Hang a video transmitter under the removable lid of a model aircraft. Measure from the centre of the seat under the lid, with z up.

The seat is the lower edge of two ribs, 1.2 mm thick, that run fore and aft at x = ±5.1 mm. In the middle of each, a tab 7 mm long stands 1.1 mm down from the edge. The lid's skin is only about 0.9 mm above the seat at the front corners of the hole square, and nothing may press on it.

The transmitter is a board 27 mm square and 1.2 mm thick, with 2.4 mm holes on a 20 mm square. A plug socket stands 3.2 mm up from its top face. It weighs 5 g and turns about 2 W into heat. The battery lies below, so the board should hang as high as it can.

Pilots must be able to replace the transmitter; the bracket itself can stay in the lid for good. 150 a year.

Height is short on both sides: the battery is below and a thin skin above. The bracket is a 1.2 mm plate, 26 mm square, with four posts that hold the board 3.4 mm under it. That just clears the 3.2 mm socket.

I print it in PETG, which stands the transmitter's warmth better than PLA, with its flat back on the bed. The back is glued to the ribs. Two slots fit over their tabs with 0.1 mm a side and set the position. The tabs are 1.1 mm high, so they don't stand out of the plate.

The board is screwed on, so it can be replaced. The posts are 4.8 mm across and have 1.8 mm pilot holes right through, for 2.2 x 6 mm tapping screws. Beyond the board's 1.2 mm, 4.8 mm of screw is left in 4.6 mm of plate and post. The point passes the back by 0.2 mm and stays clear of the skin. Two 6 mm holes lighten the plate.

The part in CadQuery (millimetres):

```python
"""Video bracket. Glued under the front hatch by its back, z = 0, over the tabs of two ribs."""

import cadquery as cq

GLUE = 0.1                  # a side, in glued sockets
TAB_LONG = 7
PILOT_D = 1.8
TRAY_THICK = 1.2
VTX_HOLES = 20
VTX_SIZE = 27
VTX_POST = 3.4
VTX_RIB_X, VTX_RIB_THICK = 5.1, 1.2

plate = (
    cq.Workplane("XY")
    .rect(VTX_SIZE - 1, VTX_SIZE - 1)
    .extrude(-TRAY_THICK)
    .edges("|Z")
    .fillet(3)
)

result = (
    plate.faces(">Z")
    .workplane(origin=(0, 0, 0))
    .rarray(1, 11, 1, 2)
    .circle(3)
    .cutThruAll()
    .rarray(2 * VTX_RIB_X, 1, 2, 1)
    .rect(VTX_RIB_THICK + 2 * GLUE, TAB_LONG + 2 * GLUE)
    .cutThruAll()
    .rarray(VTX_HOLES, VTX_HOLES, 2, 2)
    .circle(2.4)
    .extrude(-(TRAY_THICK + VTX_POST))
    .rarray(VTX_HOLES, VTX_HOLES, 2, 2)
    .hole(PILOT_D)
)
```
